Two upright plates at each end of a lift's crossbeam carry the rope sheave and the safety lock. Design one plate that serves on both sides; 8,000 are needed a year.

Positions are (y, z): y from the post's inner face, positive into the post, and z from the floor.
- The beam, 80 mm wide, rests on a base, spans z 10 to 160 and ends at y -118.5.
- Sheave: 150 mm, on a 38 mm pin at (-35, 158). An M8 screw at (-71, 158) stops the pin turning.
- Lock pin: 24.9 mm, at (75, 126), in line with the opposite plate.
- Guide shoe: two M6 screws, at (56, 56) and (56, 196).
- A ladder hangs from y 104 outward.
- A 2 mm guard lies on top, folded 45 degrees at (-34, 272) with a 2 mm inside radius.
- Loads: 16 kN of rope, turned through 90 degrees, or 16 kN upward at y 107, 20 mm off the middle.

The plate is a cantilever from the beam's end, and the lock load is its worst case: 16 kN x 225 mm = 3.6 kNm. The nearer plate takes 73%, or some 12 kN: about 62 MPa in its 8 x 177 mm section where the beam stops, and 60 MPa in the lock hole. I use S355.

The outline runs from y -146, which laps the beam by 27.5 mm for welding, to y 101, 3 mm short of the ladder. Its top slopes at 45 degrees to the guard's fold, and the corner there is rounded 2 mm to seat in the bend.

The blank and the 38.3 mm sheave hole are laser-cut. The lock hole is reamed to 25 mm after welding, so that both plates line up. The M6 and M8 holes are drilled and tapped then too. Every plate has all the holes, so one part fits either side. It is powder coated with the lock hole and the tapped holes plugged: a coat of 0.06 to 0.08 mm a face would take up more than the lock pin's 0.1 mm of play.

The part in CadQuery (millimetres):

```python
"""Cheek, lying flat: x and y here are the brief's y and z, from the same origin."""

from math import radians, tan
import cadquery as cq

BASE_T = 10
BEAM_H = 150
BEAM_TOP = BASE_T + BEAM_H
CHEEK_T, CHEEK_IN, CHEEK_OUT, CHEEK_TOP, SLOPE = 8, -146, 101, 272, 45
RIDGE_Y = CHEEK_IN + (CHEEK_TOP - BEAM_TOP) / tan(radians(SLOPE))
GUARD_T = 2
BLOCK_SCREW_Y = 56
BLOCK_SCREW_PITCH = 140
PIN_HOLE = 38.3
TAB_PITCH = 36
SHEAVE_Y, SHEAVE_Z = -35, 158
PIVOT_D = 25
PIVOT_Y = 75
PIVOT_Z = 126

outline = [
    (CHEEK_IN, BASE_T),
    (CHEEK_OUT, BASE_T),
    (CHEEK_OUT, CHEEK_TOP),
    (RIDGE_Y, CHEEK_TOP),
    (CHEEK_IN, BEAM_TOP),
]
cheek = (
    cq.Workplane("XY")
    .polyline(outline)
    .close()
    .extrude(CHEEK_T)
    .edges("|Z")
    .edges(">Y")
    .fillet(GUARD_T)
)
cheek = (
    cheek.faces(">Z")
    .workplane(origin=(0, 0, 0))
    .pushPoints([(SHEAVE_Y, SHEAVE_Z)])
    .hole(PIN_HOLE)
    .pushPoints([(PIVOT_Y, PIVOT_Z)])
    .hole(PIVOT_D)
    .pushPoints([(SHEAVE_Y - TAB_PITCH, SHEAVE_Z)])
    .hole(8)
    .center(BLOCK_SCREW_Y, PIVOT_Z)
    .rarray(1, BLOCK_SCREW_PITCH, 1, 2)
    .hole(6)
)

result = cheek
```
